In a die casting machine, a sliding ram carries one die half and presses it shut with 71 kN at the end of a 19 mm stroke, in an oiled guide channel 63.5 mm square that ends 200 mm from the parting face. Measured from that face with the die shut, the die's back is at 45 mm, with a tongue on its inner half to 66.5 mm that has two M8 threads at 56 mm, 23 mm apart, reached from the front; two toggle links, 24 mm thick with eyes of 16 mm radius, push on 20 mm pins at 258 mm, 62 mm either side of the axis, between walls 164 mm apart. The die heats the ram's front strongly, but beyond 85 mm it stays within 30 K of the guide; 20 rams a year are needed.

The ram must slide closely yet not seize when hot. Behind 85 mm it is ground to 63.47 mm, a play of 0.03; a 30 K difference takes 63.5 x 12e-6 x 30 = 0.023. The nose in front is 0.2 mm smaller, with room for about 300 K.

The links push wider than the channel, so the ram ends in a 156 mm crossbar, 4 mm clear of each wall. Radii of 8.5 mm ease the corners where it meets the body. Its forks have two 12 mm leaves round each link, so a pin bears with 35,500 / (20 x 24) = 74 N/mm².

At the front, a lip over the die's tongue takes two M8 screws with sunk heads, so the die comes off from the front. The thrust passes through the lip, where the screw holes take away 680 mm²: 71,000 / (63 x 31.6 - 680) = 54 N/mm² if it pressed evenly. But the lip lies wholly on one side of the ram's axis. A thrust along the axis has a lever of 14.9 mm to the middle of the drilled section, whose second moment of area is 104,000 mm⁴, so the lip's inner edge takes up to 54 + 71,000 x 14.9 x 14.9 / 104,000 = 206 N/mm². Hardened H13 bears several times that, even hot.

H13 stands the die's heat and hardens for wear. The ram is milled, hardened, and ground on its four sliding faces.

CAD program (CadQuery, mm):

```python
"""Plain shank."""

import math
import cadquery as cq

CLEAR = {8: 9}  # clearance holes
COUNTERBORE = {8: 15}

DIE, SLIDE_PLAY = 63.5, 0.03
SHANK = DIE - SLIDE_PLAY
SHANK_NOSE = SHANK - 0.2  # the nose that the die warms is ground back, with room for about 300 K; behind it the shank runs under 30 K over the guide, and has play for 39
ROOT, FORK_ROOT = 0.5, 2  # radii in the inside corners of hardened pieces
END_PLAY = 0.2
TONGUE, DIE_SCREW_SUNK = 22, 9  # a die's step under the lip of its shank
SHANK_NECK = 8.5  # radius between a shank and its crossbar
line, pin, lug, leaf = 62, 20, 16, 12
face, die, nose, neck, front = 0, 45, 85, 215, 258

fork = 2 * leaf + END_PLAY  # half the height of the crossbar
fork_root = front - lug - 2  # where the fork of a shank begins
end, root = front + lug, neck - SHANK_NECK

crossbar = (
    cq.Workplane("XY", origin=(neck, 0, 0))
    .box(end - neck, 2 * (line + lug), 2 * fork, centered=(False, True, True))
    .edges("|Z").fillet(6)
)

# The neck flares from the shank to the crossbar
side = SHANK / 2
flare = side + SHANK_NECK
mid_x = root + SHANK_NECK * math.sqrt(0.5)
mid_y = flare - SHANK_NECK * math.sqrt(0.5)
flared_neck = (
    cq.Workplane("XY")
    .moveTo(root, -side)
    .lineTo(root, side)
    .threePointArc((mid_x, mid_y), (neck, flare))
    .lineTo(neck, -flare)
    .threePointArc((mid_x, -mid_y), (root, -side))
    .close()
    .extrude(fork, both=True)
)

shank = cq.Workplane("XY", origin=(nose, 0, 0)).box(
    neck + ROOT - nose, SHANK, SHANK, centered=(False, True, True)
)
shank_nose = cq.Workplane("XY", origin=(die, 0, 0)).box(
    nose - die, SHANK_NOSE, SHANK_NOSE, centered=(False, True, True)
)
body = crossbar.union(flared_neck).union(shank).union(shank_nose)

# Root radii where the shank ends above and below the crossbar
relief = (
    cq.Workplane("XY", origin=(neck, 0, fork))
    .box(end - neck, DIE, DIE - fork, centered=(False, True, False))
    .edges("|Y").fillet(ROOT)
)
body = body.cut(relief).cut(relief.mirror("XY"))

# Fork for the links, and its pins
slot = (
    cq.Workplane("XY", origin=(fork_root, 0, 0))
    .box(end + FORK_ROOT - fork_root, 200, 2 * (leaf + END_PLAY), centered=(False, True, True))
    .edges("|Y").fillet(FORK_ROOT)
)
pins = (
    cq.Workplane("XY")
    .pushPoints([(front, -line), (front, line)])
    .circle(pin / 2)
    .extrude(DIE / 2, both=True)
)
body = body.cut(slot).cut(pins)

# Step for the die's tongue, and the die screws through the lip
step = (
    cq.Workplane("XY", origin=(face, 0, -DIE))
    .box(die + TONGUE - face, DIE, DIE, centered=(False, True, False))
    .edges("|Y").fillet(ROOT)
)
result = (
    body.cut(step)
    .copyWorkplane(cq.Workplane("XY", origin=(die + TONGUE / 2, 0, DIE / 2)))
    .pushPoints([(0, -11.5), (0, 11.5)])
    .cboreHole(CLEAR[8], COUNTERBORE[8], DIE_SCREW_SUNK, depth=DIE / 2)
)
```
